We need the part that stays on the wall and carries a car charger of about 2 kg. Datum: the unit's centre on the wall face, x right, y up, z out.

The housing is lowered 9 mm onto it. It has two slots opening downwards, 16.6 × 3.3 mm, at x ±22, y 70, z 11. Near the bottom it has two screw blocks with outer faces at x ±63.1, centred on y −60.5, z 10.5, for 3.5 mm screws driven from the sides. Its back lies at z 13, with a skirt round the edge, down to y −51.5, that reaches z 6.3. Below the skirt the edge of the back curves forward from z 13; the program calls the housing the tub and gives the control sections of this curve in TUB_ROWS. A supply cable may pass through its 25.3 mm hole at (−38, −44).

Worst loads off the wall are 237 N on both slots together and 253 N on both screws; down, 220 N. Fitters use 5 mm wall screws. It lives outdoors, −30 to +50 °C. We build 50,000 a year.

The load off the wall decides the material. Each slot takes a prong 16 × 3 mm that stands 8 mm free. With 118.5 N at its tip, the root sees 118.5 × 8 / 24 = 40 MPa. Glass-filled nylon carries that damp, needs no paint and doesn't rust, and injection moulding suits the volume.

The plate is a tray with a 3 mm floor and ribs up to 6 mm. Under each prong is a window with sides leaning 4°, so the two mould halves form the prong without a slide. The prong tips are chamfered to find the slots.

At the bottom two lugs stand up beside the housing. Their seats leave 0.4 mm to each screw block and flare by 3 mm at the top to guide it in. Side pins in the mould form the 3.9 mm screw holes and head recesses.

The cable opening is a slot 9 mm longer than it is wide, so that a rear cable can drop with the housing. Four 5.5 mm holes on 120 × 80 mm take the wall screws.

The model, in CadQuery:

```python
"""Wall plate."""

import math
import cadquery as cq

WALL = 3
SKIN = 2.5
PLAY = 0.3
DRAFT = 1
SHUT_OFF = 4  # lean of a window's sides, where the mould's halves shut on each other
PLATE = (86.5, 93, 130)
RIM = (94, 108, 220)
PLATE_Z = 6
BACK_Z = 13
RIM_Z = 72
TUB_ROWS = [(BACK_Z, (82, 84.5, 105), 90), (18, (91.5, 96, 140), 30), (30, (93, 106, 210), 6), (RIM_Z, RIM, 0)]
SIDES = (-1, 1)
SHROUD_L = 128
SHROUD_W = 52
ENTRY_X = (SHROUD_L - SHROUD_W) / 2
M25 = 25.3
REAR_ENTRY = (-ENTRY_X, -44)
PLATE_FOOT, LUG_Y, LUG_TOP = -71.5, -52, 16
LUG_SEAT, LUG_SCREW_Y, LUG_Z, LUG_RECESS_D = 66, -60.5, 10.5, 7.6
LEAD_IN = 3
PRONG_X, PRONG_Y, PRONG_Z, PRONG_W, PRONG_L = 22, 70, 11, 16, 8
WALL_HOLES = [(i * 60, y) for i in SIDES for y in (48, -32)]
PLATE_RIBS = [(0, y) for y in (PLATE_FOOT + 1, -15, 38)]


def joint(size):
    """Where a squircle's side arc meets its corner arc, and the angle there."""
    half, diagonal, flank = size
    a, b = flank - half, flank - diagonal
    centre = (a * a - b * b) / (math.sqrt(8) * b - 2 * a)
    radius = diagonal - centre * math.sqrt(2)
    turn = 2 * math.atan2(half - radius - centre, centre)
    return centre + radius * math.cos(turn), centre + radius * math.sin(turn), turn


def squircle(size, z=0, inset=0):
    """A rounded square of eight tangent arcs."""
    size = [v - inset for v in size]
    x, y, _ = joint(size)
    half, corner = size[0], size[1] / math.sqrt(2)
    points = []
    for c, s in ((1, 0), (0, 1), (-1, 0), (0, -1)):
        for px, py in ((x, -y), (half, 0), (x, y), (corner, corner)):
            points.append(cq.Vector(c * px - s * py, s * px + c * py, z))
    points.append(points[0])
    return cq.Wire.assembleEdges([cq.Edge.makeThreePointArc(*points[k:k + 3]) for k in range(0, 16, 2)])


def bowl(rows, depth=0, steps=24):
    """The lower right corner of the smooth body that the control sections shape, or of the one that lies so deep under its skin."""
    controls = []
    for (z, size, lean), mitre in zip(rows, (1, 1.15, 1.15, 1)):
        lean = math.radians(lean)
        size = [v - depth * mitre * math.cos(lean) for v in size]
        z += depth * mitre * math.sin(lean)
        x, y, turn = joint(size)
        corner = size[1] / math.sqrt(2)
        weight = (1 + math.cos(math.pi / 4 - turn)) / 2
        controls.append((x, y, z, corner, weight))
    sections = []
    for k in range(steps + 1):
        v = k / steps
        blend = ((1 - v) ** 3, 3 * v * (1 - v) ** 2, 3 * v * v * (1 - v), v ** 3)
        x, y, z = (sum(b * c[i] for b, c in zip(blend, controls)) for i in range(3))
        total = sum(b * c[4] for b, c in zip(blend, controls))
        corner = sum(b * c[4] * c[3] for b, c in zip(blend, controls)) / total
        corner_z = sum(b * c[4] * c[2] for b, c in zip(blend, controls)) / total
        start, end, axis = cq.Vector(y, -x, z), cq.Vector(x, -y, z), cq.Vector(0, 0, z)
        sections.append(cq.Wire.assembleEdges([
            cq.Edge.makeThreePointArc(start, cq.Vector(corner, -corner, corner_z), end),
            cq.Edge.makeLine(end, axis),
            cq.Edge.makeLine(axis, start),
        ]))
    return cq.Workplane(obj=cq.Solid.makeLoft(sections))


def slab(size, root, tip, inset=0, draft=DRAFT):
    tip_inset = inset + abs(tip - root) * math.tan(math.radians(draft))
    return cq.Workplane(obj=cq.Solid.makeLoft([squircle(size, root, inset), squircle(size, tip, tip_inset)], True))


def post(d, root, tip):
    """A drafted boss or core pin, d across at its tip."""
    length = abs(tip - root)
    return cq.Solid.makeCone(d / 2 + length / 100, d / 2, length, cq.Vector(0, 0, root), cq.Vector(0, 0, tip - root))


def opening(centre, width, length, root, tip, draft):
    """A rectangular cutter that widens from root to tip."""
    flare = 2 * abs(tip - root) * math.tan(math.radians(draft))
    return (
        cq.Workplane("XY", origin=(*centre, root))
        .rect(width, length)
        .workplane(offset=tip - root)
        .rect(width + flare, length + flare)
        .loft(ruled=True)
    )


LUGS = [cq.Location((i * LUG_SEAT, LUG_SCREW_Y, LUG_Z), (0, i * 90, 0)) for i in SIDES]
PRONGS = [(i * PRONG_X, 0) for i in SIDES]

foot = (
    cq.Workplane("XZ", origin=(0, PLATE_FOOT, 0))
    .transformed(rotate=(-DRAFT, 0, 0))
    .rect(200, 100)
    .extrude(50)
)
plate = slab(PLATE, 0, LUG_TOP).cut(foot)

# a ribbed tray; two lugs stay standing on its rim, hollowed to the tub, and their seats flare to guide it in
inner, outer = LUG_SEAT - SKIN, LUG_SEAT + PLAY
seats = (
    cq.Workplane("XY", origin=(0, LUG_SCREW_Y, WALL))
    .polyline([(inner, -6.5), (outer, -6.5), (outer, 4.2), (outer + LEAD_IN, 8), (inner + LEAD_IN, 8), (inner, 4.2)])
    .close()
    .extrude(LUG_TOP, taper=DRAFT)
    .mirror("YZ", union=True)
)
ribs = (
    cq.Workplane("XY", origin=(0, 0, WALL))
    .pushPoints(PRONGS)
    .rect(2, 200)
    .extrude(PLATE_Z - WALL)
    .pushPoints(PLATE_RIBS)
    .rect(200, 2.2)
    .extrude(PLATE_Z - WALL)
)
plate = plate.cut(slab(PLATE, WALL, LUG_TOP, WALL, -DRAFT).cut(seats).cut(ribs))
plate = plate.cut(opening((0, LUG_Y + 150 / 2), 200, 150, PLATE_Z, PLATE_Z + LUG_TOP, DRAFT))
tub = bowl(TUB_ROWS, -0.5)
plate = plate.cut(tub).cut(tub.mirror("YZ"))

# prongs, each over a window
towers = (
    cq.Workplane("XY", origin=(0, PRONG_Y + 0.1 - 4.5 / 2, WALL))
    .pushPoints(PRONGS)
    .rect(PRONG_W + 1, 4.5)
    .extrude(PRONG_Z + 1.6 - WALL, taper=DRAFT)
)
plate = plate.union(towers)
for x, _ in PRONGS:
    centre = (x, PRONG_Y + (PRONG_L + 0.5) / 2)
    plate = plate.cut(opening(centre, PRONG_W + 2, PRONG_L + 0.5, PRONG_Z, -1, SHUT_OFF))
prongs = (
    cq.Workplane("XZ", origin=(0, PRONG_Y - 1, PRONG_Z))
    .pushPoints(PRONGS)
    .rect(PRONG_W, WALL)
    .extrude(-PRONG_L - 1)
)
plate = plate.union(
    prongs.edges(">Y and |X").chamfer(0.8).intersect(prongs.edges(">Y and |Z").chamfer(LEAD_IN))
)

# holes for 5 mm wall screws; a slot lets a rear cable drop with the tub
for x, y in WALL_HOLES:
    plate = plate.cut(post(5.5, PLATE_Z, 0).moved(cq.Location((x, y, 0))))
flare = 2 * PLATE_Z * math.tan(math.radians(DRAFT))
slot = (
    cq.Workplane("XY", origin=(REAR_ENTRY[0], REAR_ENTRY[1] + (PRONG_L + 1) / 2, 0))
    .slot2D(PRONG_L + 1 + M25, M25, 90)
    .workplane(offset=PLATE_Z)
    .slot2D(PRONG_L + 1 + M25 + flare, M25 + flare, 90)
    .loft(ruled=True)
)
plate = plate.cut(slot)
for lug in LUGS:
    plate = plate.cut(post(LUG_RECESS_D, 10, 0).moved(lug)).cut(post(3.9, 1, -3).moved(lug))

result = plate
```
